A small spray nozzle ahead of the water cannon keeps our fire robot's hood cool. Route its supply, 120 a year. Origin: the cannon's axis at the hull lid's top.

Start: a stainless header, 127 mm in diameter with a 4 mm wall, lies across the robot 624 astern at height 78. It has a 12.2 mm hole in its front, 135 to the right. End: upright on the centre line, 120 ahead, at height 173, where a 21.8 mm threaded boss for the nozzle is welded on. A 6 mm plate there, at heights 161 to 167, has a half-round notch of 12.1 mm to hold you.

On the way, at height 78, valve couplings reach 92 to the right, a similar tube runs at 115, and a sloping support leg begins at 153.

The water is at 12 bar, and the nozzle's hole is 4 mm. Frost and fire heat both occur.

The holes at both ends are made for 12 mm tube, and the neighbours are stainless, so I take 304 tube of 12 x 1.5 and bend it cold. At 12 bar its wall carries only 1.2 × 9 / 3 = 3.6 MPa. The nozzle passes about 0.5 L/s, which runs at 8 m/s in the 9 mm bore and loses under 1 bar.

The tube runs straight forward at 135 to the right. That leaves 8 mm to its neighbour and passes inside the support leg. Level with the nozzle it turns 90 degrees inward and climbs to the centre line, then bends upright. Two bends, both at 24 mm radius, need one bending die.

The last 25 mm are straight, so the tube lies true in the plate's notch and the boss sits square. At the other end it enters the header 8 mm from the front, clear through the wall, for a weld all round. Developed length is about 860 mm.

The part in build123d (millimetres):

```python
"""Front spray pipe. x points left, y astern and z up; the brief's origin lies at (0, -186, 403)."""

from build123d import *

AHEAD = (0, -1, 0)
MONITOR_Y = -186
FLANGE_Z = 592
FLANGE_T = 22
PIPE_BEND = 89
PIPE_Z = FLANGE_Z - FLANGE_T - PIPE_BEND
HEADER_AT = (438, PIPE_Z)
HEADER_D = 127
HEADER_WALL = 4
SPRAY_D, SPRAY_WALL, SPRAY_BEND, SPRAY_Y, SPRAY_RISE = 12, 1.5, 24, 120, 41
SPRAYS = {"Front spray pipe": (-135, MONITOR_Y - SPRAY_Y, 576), "Rear spray pipe": (-115, MONITOR_Y + SPRAY_Y, 592)}  # x at the header; y and z of the top


def outline(corners):
    """A face through corners (x, y) or (x, y, radius)."""
    with BuildSketch() as face:
        Polygon(*[c[:2] for c in corners], align=None)
        for c in corners:
            if len(c) > 2 and c[2]:
                fillet(face.vertices().sort_by_distance((c[0], c[1], 0))[0], c[2])
    return face.sketch


def blank(rim, holes=(), windows=(), slots=(), on=Plane.XY):
    """A flat outline (corners, or a diameter) less holes (x, y, d), windows and slots (x, y, length, width, angle)."""
    with BuildSketch(on) as face:
        add(outline(rim)) if isinstance(rim, list) else Circle(rim / 2)
        for x, y, d in holes:
            with Locations((x, y)):
                Circle(d / 2, mode=Mode.SUBTRACT)
        for window in windows:
            add(outline(window), mode=Mode.SUBTRACT)
        for x, y, length, width, angle in slots:
            with Locations((x, y)):
                SlotOverall(length, width, rotation=angle, mode=Mode.SUBTRACT)
    return face.sketch


def spray_line(piece):
    """From the header, upstream of the valve, forward and up to the nozzle's boss."""
    x, y, top = SPRAYS[piece]
    return [(x, HEADER_AT[0] - HEADER_D / 2 + 2 * HEADER_WALL, PIPE_Z), (x, y, PIPE_Z), (0, y, top - SPRAY_RISE), (0, y, top)]


piece = "Front spray pipe"

corners = spray_line(piece)
with BuildPart() as pipe:
    with BuildLine() as path:
        FilletPolyline(*corners, radius=SPRAY_BEND)
    sweep(blank(SPRAY_D, [(0, 0, SPRAY_D - 2 * SPRAY_WALL)], on=Plane(corners[0], z_dir=AHEAD)), path.line)

result = pipe.part
```
